- Fills the air gaps between three power devices and the flat aluminium face that cools them.
- Cooling face: 54.5 long, flat from about 5.5 to 46 above the circuit board. Positions below are from its right end, as you face it with the board below, and from the board.
- Bridge rectifier: 22 × 18, centred at 12, screw at height 19.6; gives off the most, about 9 W on 100 V mains (4 W at 230 V, times 2.3 for the current).
- Boost transistor: 15.5 × 26.5, centred at 32, screw at height 29; up to 7 W.
- Diode: 10.2 × 15.9, centred at 46, screw at height 19.6.
- All three packages are insulated and start at height 7. Each is pressed on by one M3 screw.
- The face may reach about 120 °C.
- Demand is 30,000 a year.

Hard packages on an extruded face touch only at high spots, so a soft layer is needed that stands 120 °C. Ceramic-filled silicone sheet does that, and a steel-rule die cuts it flat in one stroke.

One pad serves all three devices: a single piece to place, with no gaps to line up. It is 54.5 long, the full length of the face, and 31 high. Laid with its lower edge at height 5.5, it reaches 1.5 below the packages and 3 above the tallest.

The thickness is 0.5, of which the screws squeeze about 0.07. At an assumed 3 W/m·K, the transistor's 7 W costs 7 × 0.00043 / (3 × 0.00041) = 2.4 K. The bridge's 9 W costs the most: 9 × 0.00043 / (3 × 0.000396) = 3.3 K.

Three 3.2 mm holes clear the M3 screws. The middle one sits 9.4 higher than the others, which also shows the assembler which way up the pad goes. The corners have a 1 mm radius.

CAD program (FreeCAD, mm):

```python
"""Front pad, seen from the side that lies on the aluminium.

x runs from the face's right end, as in the brief; y runs up from the pad's lower edge, 5.5 above the board.
"""

import FreeCAD as App
import Part
from FreeCAD import Vector

HOLES = {"screw": 3.2}
SPREADER_L = 54.5
PAD_T = 0.5
PAD_Z = 5.5
DEVICE_Z = 7
DEVICE_HOLE_Z = 19.6
TO_3PF_HOLE_Z = DEVICE_Z + 22
FRONT = {
    "start": 36,
    "devices": (48, 68, 82),
    "hole_zs": (DEVICE_HOLE_Z, TO_3PF_HOLE_Z, DEVICE_HOLE_Z),
    "pad_h": 31,
}


def pad_holes(s):
    return [(z - s["start"], up - PAD_Z) for z, up in zip(s["devices"], s["hole_zs"])]


s = FRONT

pad = Part.makeBox(SPREADER_L, s["pad_h"], PAD_T)
corners = [e for e in pad.Edges if e.BoundBox.ZLength > PAD_T / 2]
pad = pad.makeFillet(1, corners)
for x, y in pad_holes(s):
    pad = pad.cut(Part.makeCylinder(HOLES["screw"] / 2, PAD_T + 2, Vector(x, y, -1)))

result = pad
Part.show(result)
```
